Two small lenses in a telescope turn its image upright. This tube sets their spacing and holds a light stop between them. Measure from its front end.

- Front lens cell: M18 x 0.5 outside thread, 4 mm long, with a 20 mm shoulder that seats at 0.
- Rear: a centring ring slips 3 mm over the tube with a 20.1 mm socket and seats on its end. The ring is 5.5 mm long beyond that, and the rear lens cell must seat on it at 62.
- Light stop: a ring 17.40 mm h7, 3 mm long, its front face at 44. It goes in from the rear through the ring's 17.5 mm bore and must stay without adhesive.
- The beam needs 15 mm clear; walls must not reflect.
- No outside load beyond its own weight.
- 200 a year.

Spacing fixes the length: 62 less the ring's 5.5 leaves 56.5 mm. The outside is 20 mm to suit the socket, and the ring is soldered on.

The stop is a press fit, so its seat is 17.35 mm H7, which makes the stop 0.014 to 0.05 mm tight. I keep that seat only as long as the stop, 3 mm. The rest of the bore is 17.5 mm, so the stop slides freely down to its place and is pressed only at the end. It comes up against a rib, 16.6 mm inside and 2 mm long, whose face at 44 sets the position. The rib still clears the 15 mm beam.

The front has 4.5 mm of M18 x 0.5 thread, a little longer than the cell's. The tube is turned from C360 brass and blackened against reflections. The seat gets a finishing pass and is gauged on every piece.

The model, in FreeCAD:

```python
"""Erector tube."""

import FreeCAD as App
import Part
from FreeCAD import Vector

PITCH = 0.5
SMALL_THREAD = 18
THREAD_L = 4
RUN_OUT = 1
SPARE = 0.5  # an inside thread runs this far past the tip of its mate
TUBE_D = 20
TUBE_BORE = 16.6
ERECTOR_L = 62
STOP_SEAT_D = 17.35
STOP_L = 3
RIB_L = 2
GLARE_AT = 44
SOCKET_L = THREAD_L + SPARE
SOCKET_END = SOCKET_L + RUN_OUT
ERECTOR_TUBE_L = ERECTOR_L - SOCKET_END


def section(*corners):
    """Half section through (diameter, z) corners."""
    points = [Vector(d / 2, 0, z) for d, z in corners]
    return Part.Face(Part.makePolygon(points + points[:1]))


def minor(d, pitch=PITCH):
    """The bore in which a thread is cut."""
    return d - pitch


def female(d, mouth, end):
    """Corners of a threaded bore, from its mouth to the start of its run-out."""
    return [(d, mouth), (d, end), (minor(d), end)]


def stop_seat(face, way):
    """Corners of a bore as a stop goes down it: clear, then a seat only as long as the stop, then a rib at z = face."""
    clear, rib = minor(SMALL_THREAD), face + way * RIB_L
    return [(clear, face - way * (STOP_L + 0.5)), (STOP_SEAT_D, face - way * STOP_L), (STOP_SEAT_D, face),
            (TUBE_BORE, face), (TUBE_BORE, rib), (clear, rib)]


tube = section(
    (TUBE_D, 0), (TUBE_D, ERECTOR_TUBE_L), (minor(SMALL_THREAD), ERECTOR_TUBE_L), *stop_seat(GLARE_AT, -1),
    *female(SMALL_THREAD, 0, SOCKET_L)[::-1]).revolve(Vector(0, 0, 0), Vector(0, 0, 1), 360)

result = tube
Part.show(result)
```
